This is the leaf of a control cabinet's rear door, which also carries the cooling fan and parks a hand pendant.

Positions are across and up from the doorway's centre, in mm, seen from outside:
- Doorway 260 wide, 580 high. Its foam seal, 3 thick, is squeezed to 2.
- Weld-on hinges on an axis at +157, at heights ±225.
- Quarter-turn lock, 22 mm thread, at (-112, +235).
- Cable gland, 16 mm thread, at (-100, -265).
- Fan inside at (0, -200): 120 square, four M4 screws 105 apart, reaching 4 past its flange; its blades start 3.5 behind the leaf; 130 m³/h when it blows freely.
- Warm air leaves near (20, +230).
- The pendant, 1.2 kg, hangs on four Ø30 magnets at -100 and +22 across, -15 and +125 up.
- No finger may reach the fan.
- 200 a year.

The pendant's magnets call for plain steel in the middle of the leaf, so I use DC01 and keep all openings above and below that field. DC01 is normally rolled only up to 3 mm, though, so at 4 mm the leaf must be ordered in S235, which the magnets hold just as well. The leaf is 300 × 620 mm and laps the doorway by 20 mm for the seal.

It is 4 mm thick for two reasons. The fan's M4 screws find 4 mm of thread in the sheet itself, without nuts behind it. And the whole seal has to be pressed, so the leaf must stay nearly flat without folded edges. One lock near the top is not enough for that: about 11 N would lift the free lower corner by 1 mm, and a usual foam seal pushes there with several times that, so the corner would lose about all of the 1 mm squeeze. The leaf therefore has a second 22.4 mm hole at (-112, -190), and I ask the cabinet's designer for a second lock of the same kind, whose cam bears on the doorway's rim like the first one's.

The lock side is then a strip 150 mm wide on two locks 425 mm apart, with 120 mm overhanging below. A soft foam seal pushes with some 0.2 N/mm, which makes 30 N along the strip's lower end. That lifts the corner by 0.47 mm; the seal beside the overhang adds 0.18, the upper overhang 0.14 and the weakening by the slots 0.11, while the seal between the locks takes back 0.46. The corner rises by about 0.4 mm and keeps over half of its squeeze. The leaf weighs about 5.5 kg.

Air passes through two fields of slots up to 100 mm long: nine for the warm air, 5 mm wide, and eleven at the fan, 4 mm wide at 9 mm pitch. A fingertip does enter 5 mm: ISO 13857 asks for 10 mm from a slot of 4 to 6 mm to the danger, and the blades turn 7.5 mm behind the outer face, so 5 mm slots at the fan would miss this by 2.5 mm. Slots of up to 4 mm need only 2 mm, and eleven of them open about as much.

The fan's field opens about 43 cm² and the other 44 cm², which would give 8 m/s at 130 m³/h. But that is the fan's free flow: at that speed the two fields lose about 200 Pa, and such a fan builds up only some 50 Pa. About 50 m³/h remains, which carries off some 170 W at 10 K of warming; the cabinet's heat must still be held against that.

Outline, slots and the three round holes are cut by laser in one go; only the four threads are drilled and tapped. The edges of outline and slots are broken by 0.3 mm; those of the round holes stay as cut. Between its broken edges, each of the fan's slots is 4 mm wide, +0 and -0.2, since a wider one would again need the 10 mm.

CAD program (FreeCAD, mm):

```python
"""Door, seen from outside: x runs across from the doorway's centre, y up from the floor (the doorway's centre is at y = 495), z outward from the inner face."""

import math
import FreeCAD as App
import Part
from FreeCAD import Vector

DOOR_W = 300
DOOR_Z = (185, 805)
DOOR_T = 4
LOCK_AT = [(-112, 730), (-112, 305)]  # the lower one holds the free corner on its seal
FAN_AT = (0, 295)
FAN_PITCH = 105
FAN_SLOT_W, FAN_SLOT_PITCH = 4, 9  # a wider slot lets a fingertip in, too near the blades
VENT_AT, VENT_L, VENT_W, VENT_PITCH = (20, 725), 100, 5, 11
PENDANT_GLAND_AT = (-100, 230)
EDGE_BREAK = 0.3  # on the cut edges that a hand can meet
UP = Vector(0, 0, 1)


def tapped(points, along, m, depth):
    return [Part.makeCylinder(m / 2, depth, p, along) for p in points]


def grid(w, h, z=0, x=0, y=0):
    return [Vector(x + i * w / 2, y + k * h / 2, z) for i in (-1, 1) for k in (-1, 1)]


def cut_edges(sheet):
    """The edges of a flat sheet's outline, windows and slots, on both of its sides; round holes keep theirs."""
    return [e for e in sheet.Edges if e.BoundBox.ZLength < 0.001 and len(e.Vertexes) == 2]


def rounded_rectangle(x, y, w, h, r):
    """A face centred on x, y."""
    x0, x1 = x - w / 2, x + w / 2
    y0, y1 = y - h / 2, y + h / 2
    c = r * (1 - math.sqrt(0.5))
    corners = [
        [(x1 - r, y0), (x1 - c, y0 + c), (x1, y0 + r)],
        [(x1, y1 - r), (x1 - c, y1 - c), (x1 - r, y1)],
        [(x0 + r, y1), (x0 + c, y1 - c), (x0, y1 - r)],
        [(x0, y0 + r), (x0 + c, y0 + c), (x0 + r, y0)],
    ]
    corners = [[Vector(px, py, 0) for px, py in corner] for corner in corners]
    edges = []
    for i, corner in enumerate(corners):
        edges.append(Part.Arc(*corner).toShape())
        edges.append(Part.LineSegment(corner[2], corners[(i + 1) % 4][0]).toShape())
    return Part.Face(Part.Wire(edges))


def panel(x, y, corner, holes=(), windows=()):
    """A flat blank between the given x and y, with round holes (x, y, d) and windows (x, y, width, height, corner)."""
    blank = rounded_rectangle(sum(x) / 2, sum(y) / 2, x[1] - x[0], y[1] - y[0], corner)
    openings = [Part.Face(Part.Wire(Part.makeCircle(d / 2, Vector(hx, hy, 0)))) for hx, hy, d in holes]
    openings += [rounded_rectangle(*window) for window in windows]
    return blank.cut(openings).Faces[0]


def about(size):
    return -size / 2, size / 2


def door_blank():
    """With slots for the fan and for the warm air."""
    fields = (FAN_AT, 5, FAN_SLOT_W, FAN_SLOT_PITCH), (VENT_AT, 4, VENT_W, VENT_PITCH)
    slots = [(x, z + k * pitch, VENT_L - 10 * (abs(k) == rows), w, (w - 1) / 2) for (x, z), rows, w, pitch in fields for k in range(-rows, rows + 1)]
    return panel(about(DOOR_W), DOOR_Z, 6, [*((*p, 22.4) for p in LOCK_AT), (*PENDANT_GLAND_AT, 16.4)], slots)


def door_holes():
    return tapped(grid(FAN_PITCH, FAN_PITCH, 0, *FAN_AT), UP, 4, DOOR_T)


part = door_blank().extrude(UP * DOOR_T)
part = part.makeChamfer(EDGE_BREAK, cut_edges(part))
part = part.cut(door_holes())

result = part
Part.show(result)
```
